This housing holds the springs that help lift a robot's arm. Datum: its swing axis, with x along the rod toward the arm and z up.

It swings on two hardened races, 50 × 60 × 40, one on each side between y = 160 and 200; the supports' inner faces are at ±160. The springs, Ø250 outside and Ø106 inside, push forward on a Ø254 washer, bored Ø100, whose front face lies at x = 368. A Ø256 piston travels back to x = −147. The rod leaves through a guide, Ø55 × 70, with a Ø79 flange seated at x = 388 and four M5 screws on Ø68. The rear is closed by a plate with six M12 screws on Ø316, at x = −150.

Spring force reaches 23 kN. The arm sweeps past the upper front corner: stay below a 45° line through x = 392, z = 156. Splash and dust outside; one per robot, 1,500 a year.

Barrel, flanges and trunnions in one piece save joints in the path of the 23 kN. I cast it in A356, heat treated to T6, in sand: one core for the bore, others for the ribbed outside.

The barrel is Ø290 with an 11 mm wall. The pull along it is only 23 kN ÷ 9,640 mm² = 2.4 MPa, so the wall is set by casting and handling. Each trunnion takes 11.5 kN about 20 mm out, which gives 19 MPa on Ø50.

The front wall is 22 mm thick and deepens to a 70 mm boss for the rod guide. Hexagonal end flanges, 352 mm across their rounded corners, give the rear screws their metal. Six ribs join the flanges, and a Ø314 band stiffens the barrel at the trunnions. The front flange's top corner is cut at 45° for the arm. The barrel breathes through one 6.6 mm hole, drilled through the bottom rib into the bore at x = −110, where it also lets water out. Holes through the front wall on Ø138 would pass no air, since the springs press the washer over them. The piston clears the bore by 6 mm all round, so it never shuts the hole.

The part in CadQuery (millimetres):

```python
"""Balancer housing."""

import math
import cadquery as cq

COARSE = {5: 0.8, 12: 1.75}
LEAD = 0.8  # lead-in of bores and spigots
PLAY = 0.06  # off the diameter of a spigot or journal, and the gap of a bonded seat

CHEEK_IN = 160
CHEEK_T = 40
BARREL_D, BARREL_WALL, BARREL_BACK, BARREL_FRONT, END_WALL, HEX_R, RIB, BAND_W, BAND_D = 290, 11, -150, 390, 22, 178, 20, 56, 314
TRUNNION_D = 50
RACE_D = 60
GUIDE_D = 55
GUIDE_L = 70
GUIDE_X = BARREL_FRONT - 2
SPRING_SEAT = (100, 254, 3)
LIFT_R = 162  # where the flanks of the band's lugs stand square to the drill
NOSE_BEVEL = 24  # the top corner clears the link arm on its rear buffer


def end_plate(x):
    """A hexagonal end wall with a corner at the top."""
    return (
        cq.Workplane("YZ", origin=(x, 0, 0))
        .transformed(rotate=(0, 0, 30))
        .polygon(6, 2 * HEX_R)
        .extrude(END_WALL)
        .edges("|X")
        .fillet(14)
    )


def tapped_hole(d, depth):
    """What a tapped hole takes away, down from the origin."""
    pitch = COARSE[d]
    r, core, end = d / 2, round(d - pitch + 0.01, 1) / 2, -(depth + 2 * pitch)
    return (
        cq.Workplane("XZ")
        .polyline([
            (0, end - core / math.tan(math.radians(59))),
            (core, end),
            (core, -depth),
            (r, -depth),
            (r, 1),
            (0, 1),
        ])
        .close()
        .revolve(360, (0, 0, 0), (0, 1, 0))
        .val()
    )


def barrel_skin():
    length = BARREL_FRONT - BARREL_BACK - 2
    skin = (
        cq.Workplane("YZ", origin=(BARREL_BACK + 1, 0, 0))
        .circle(BARREL_D / 2)
        .extrude(length)
        .polarArray(HEX_R - 30, 30, 360, 6)
        .slot2D(48, RIB)
        .extrude(length)
    )
    # the roots of the ribs
    skin = (
        skin.edges("|X")
        .filter(lambda e: math.hypot(e.Center().y, e.Center().z) < BARREL_D / 2 + 0.1 and abs(e.Center().z) > 1)
        .fillet(6)
    )
    skin = skin.union(end_plate(BARREL_BACK))
    skin = skin.union(end_plate(BARREL_FRONT - END_WALL).faces(">X").edges().fillet(5))

    bevel = cq.Plane(origin=(BARREL_FRONT, 0, HEX_R - NOSE_BEVEL), xDir=(1, 0, -1), normal=(1, 0, 1))
    skin = skin.cut(cq.Workplane(bevel).rect(4 * NOSE_BEVEL, HEX_R).extrude(NOSE_BEVEL))

    band = (
        cq.Workplane("YZ", origin=(-BAND_W / 2 + 14, 0, 0))
        .circle(BAND_D / 2)
        .extrude(BAND_W)
        .polarArray(HEX_R - 26, 30, 360, 6)
        .slot2D(52, RIB + 16)
        .extrude(BAND_W)
    )
    skin = skin.union(band)

    # trunnions on tapered bosses
    seat = CHEEK_IN - 0.3
    boss_r = RACE_D / 2 + 16 - 4 * (seat - 120) / (CHEEK_IN + 2 - 120)
    journal_r = (TRUNNION_D - PLAY) / 2
    trunnion = (
        cq.Workplane("XY")
        .polyline([
            (0, 120),
            (RACE_D / 2 + 16, 120),
            (boss_r, seat),
            (journal_r, seat),
            (journal_r, CHEEK_IN + CHEEK_T),
            (0, CHEEK_IN + CHEEK_T),
        ])
        .close()
        .revolve(360, (0, 0, 0), (0, 1, 0))
    )
    return skin.union(trunnion).union(trunnion.mirror("XZ"))


def barrel_room():
    r, wall, boss = BARREL_D / 2 - BARREL_WALL, BARREL_FRONT - END_WALL, BARREL_FRONT - GUIDE_L
    boss_r = GUIDE_D / 2 + 14
    room = (
        cq.Workplane("XY")
        .polyline([
            (BARREL_BACK - 20, 0),
            (BARREL_BACK - 20, r),
            (wall, r),
            (wall, SPRING_SEAT[0] / 2 - 0.6),
            (wall - 6, SPRING_SEAT[0] / 2 - 0.8),
            (wall - 12, GUIDE_D / 2 + 16),
            (boss, boss_r),
            (boss, GUIDE_D / 2),
            (GUIDE_X - LEAD, GUIDE_D / 2),
            (GUIDE_X, GUIDE_D / 2 + LEAD),
            (GUIDE_X, 84 / 2),
            (BARREL_FRONT + 20, 84 / 2),
            (BARREL_FRONT + 20, 0),
        ])
        .close()
        .revolve(360, (0, 0, 0), (1, 0, 0))
    )
    room = (
        room.edges("%CIRCLE")
        .filter(lambda e: abs(e.radius() - r) < 0.01 and e.Center().x > 0)
        .fillet(6)
    )
    return room.edges("%CIRCLE").filter(lambda e: abs(e.radius() - boss_r) < 0.01).fillet(3)


housing = barrel_skin().cut(barrel_room())

# through the bottom rib; the springs' washer would cover it in the front wall
vent = (
    cq.Workplane("XY", origin=(-110, 0, -HEX_R))
    .circle(6.6 / 2)
    .extrude(HEX_R - BARREL_D / 2 + BARREL_WALL + 2)
)
housing = housing.cut(vent)

# hold the housing while it is milled
lifts = (
    cq.Workplane("XZ", origin=(14, 0, 0))
    .rect(30, 2 * LIFT_R, forConstruction=True)
    .vertices()
    .circle(6.6 / 2)
    .extrude(RIB, both=True)
)
housing = housing.cut(lifts)

end_screw = tapped_hole(12, 24)
end_holes = (
    cq.Workplane(cq.Plane(origin=(BARREL_BACK, 0, 0), xDir=(0, 1, 0), normal=(-1, 0, 0)))
    .polarArray(316 / 2, 30, 360, 6)
    .eachpoint(lambda loc: end_screw.moved(loc), True)
)
housing = housing.cut(end_holes)

guide_screw = tapped_hole(5, 13)
guide_holes = (
    cq.Workplane("YZ", origin=(GUIDE_X, 0, 0))
    .polarArray(68 / 2, 45, 360, 4)
    .eachpoint(lambda loc: guide_screw.moved(loc), True)
)
housing = housing.cut(guide_holes)

result = housing
```
